A technician opens this front cover to reach the tendon pulleys and adjusters in the forearm of a robotic hand. Measure z from the forearm's foot, x across and y to the back.

- Continue the rounded outline of the forearm, 90 mm wide. Its front is flat at y = -37, but for a rounded bulge to y = -42 between x = -10 and 14.
- Close the opening between a hatch that ends at z = 58, a housing that starts at z = 275, and the side walls' edges at y = -9.
- Fasten with 2.5 mm countersunk screws: two into a bar whose face is at y = -35, at x = -16 and 20, z = 227; one into the hatch's tongue at x = 2, z = 65.6, whose face lies 2.1 mm inside the outline.
- Let cool air in near the foot, but no finger.
- It carries no load beyond handling. Air inside reaches 47 °C.
- 10 a year.

The cover only closes an opening, so it is a plain wall that follows the outline. At 2 mm it rests on the bar's face at y = -35 and just clears the hatch's tongue. I print it standing, in PLA, on a brim that holds the thin edge down.

It must come off and go back by hand, so it stops 0.4 mm short of the side walls and 0.4 mm short of the housing above. Three countersinks take the screws, and their heads stay out of the way of a reader's hands.

Nine upright slots at z = 76 let air in near the foot. Each is 3.6 mm wide and 22 mm high between its pointed ends. The width keeps fingers out, and the points close at 45°, so no support is needed.

CAD program (FreeCAD, mm):

```python
"""Forearm cover. It opens on the tendon drives."""

import math
import FreeCAD as App
import Part
from FreeCAD import Vector

FAR = 60  # a cut that goes right through
PLAY = 0.2  # between printed faces that slide
FOREARM_TOP = 365
WALL = 2
FRONT_WALL = -35 - WALL
LOBES = [(-22.5, FRONT_WALL, 3), (-10, FRONT_WALL, 4), (2, -44, 14), (14, FRONT_WALL, 4), (37, FRONT_WALL, 3), (37, -28, 1), (48, -12, 28),
         (37, 22, 30), (13, 44, 5), (-25, 44, 7), (-46, 20, 30), (-41.5, -16, 10), (-27.5, -26.5, 3)]  # corners and their radii
SERVO_HOUSING_BOTTOM = FOREARM_TOP - 90
END_CAP_TOP = 58
COVER_SEAM = -9
SIDE_SCREW = 7.6  # from the seam
COVER_TAB = (2, -46)
VENT_WIDTH, VENT_HEIGHT = 3.6, 22
COVER_VENTS = [(-19.5, -46), (-13.5, -46), (18, -46), (24, -46), (30, -46), (49, -15), (48, -22), (-47, -16), (-42, -23)]
COVER_VENT_LEVELS = (76,)
BAR_TOP = 231
BAR_THICK = 8


def facing(origin, normal):
    """A frame with z along a level normal and y up."""
    up = Vector(0, 0, 1)
    return App.Placement(origin, App.Rotation(up.cross(normal), up, normal, "ZXY"))


def contour(corners):
    """A face through corners (x, y, radius)."""
    points = [Vector(x, y, 0) for x, y, _ in corners]
    arcs = []
    for i, (_, _, radius) in enumerate(corners):
        corner = points[i]
        back = (points[i - 1] - corner).normalize()
        ahead = (points[(i + 1) % len(points)] - corner).normalize()
        half = back.getAngle(ahead) / 2
        setback = radius / math.tan(half)
        middle = (back + ahead).normalize() * (radius / math.sin(half) - radius)
        arcs.append((corner + back * setback, corner + middle, corner + ahead * setback))
    edges = []
    for i, (start, middle, end) in enumerate(arcs):
        edges.append(Part.LineSegment(arcs[i - 1][2], start).toShape())
        edges.append(Part.Arc(start, middle, end).toShape())
    return Part.Face(Part.Wire(edges))


def slab(face, low, high):
    """A face in XY extruded between two heights."""
    return face.translated(Vector(0, 0, low)).extrude(Vector(0, 0, high - low))


def countersink(at):
    """For a 2.5 countersunk screw through a wall."""
    head = Part.makeCone(1.4, 3.6, 2.2, Vector(0, 0, -1.2))
    shank = Part.makeCylinder(1.4, WALL - 0.6, Vector(0, 0, -WALL - 0.6))
    turn = App.Placement(Vector(0, 0, 0), App.Rotation(Vector(0, 0, 1), 45))
    return head.fuse(shank).transformed((at * turn).toMatrix())


# The forearm's section
lobes = contour(LOBES)


def on_wall(near, z):
    """A frame on the forearm's skin, z outward and y up."""
    outside = Vector(*near, 0)
    point = lobes.OuterWire.distToShape(Part.Vertex(outside))[1][0][0]
    normal = (outside - point).normalize()
    return facing(point + Vector(0, 0, z), normal)


def vent(at, height, depth=WALL + 0.6):
    """An upright slot with pointed ends, too narrow for a finger."""
    w, h = VENT_WIDTH / 2, height / 2
    corners = [(0, -h - w), (w, -h), (w, h), (0, h + w), (-w, h), (-w, -h), (0, -h - w)]
    face = Part.Face(Part.makePolygon([Vector(x, y, 0) for x, y in corners]))
    return slab(face, -depth, 1).transformed(at.toMatrix())


COVER_SCREWS = [on_wall(COVER_TAB, END_CAP_TOP + SIDE_SCREW),
                *(facing(Vector(x, FRONT_WALL, BAR_TOP - BAR_THICK / 2), Vector(0, -1, 0)) for x in (-16, 20))]


def front_wall(bottom, top):
    wall = slab(lobes, bottom, top).cut(slab(lobes.makeOffset2D(-WALL), bottom, top))
    seam = COVER_SEAM - 2 * PLAY
    return wall.cut(Part.makeBox(2 * FAR, FAR - seam, top - bottom, Vector(-FAR, seam, bottom)))


cover = front_wall(END_CAP_TOP, SERVO_HOUSING_BOTTOM - 2 * PLAY)
for screw in COVER_SCREWS:
    cover = cover.cut(countersink(screw))
for near in COVER_VENTS:
    for z in COVER_VENT_LEVELS:
        cover = cover.cut(vent(on_wall(near, z), VENT_HEIGHT))

result = cover
Part.show(result)
```
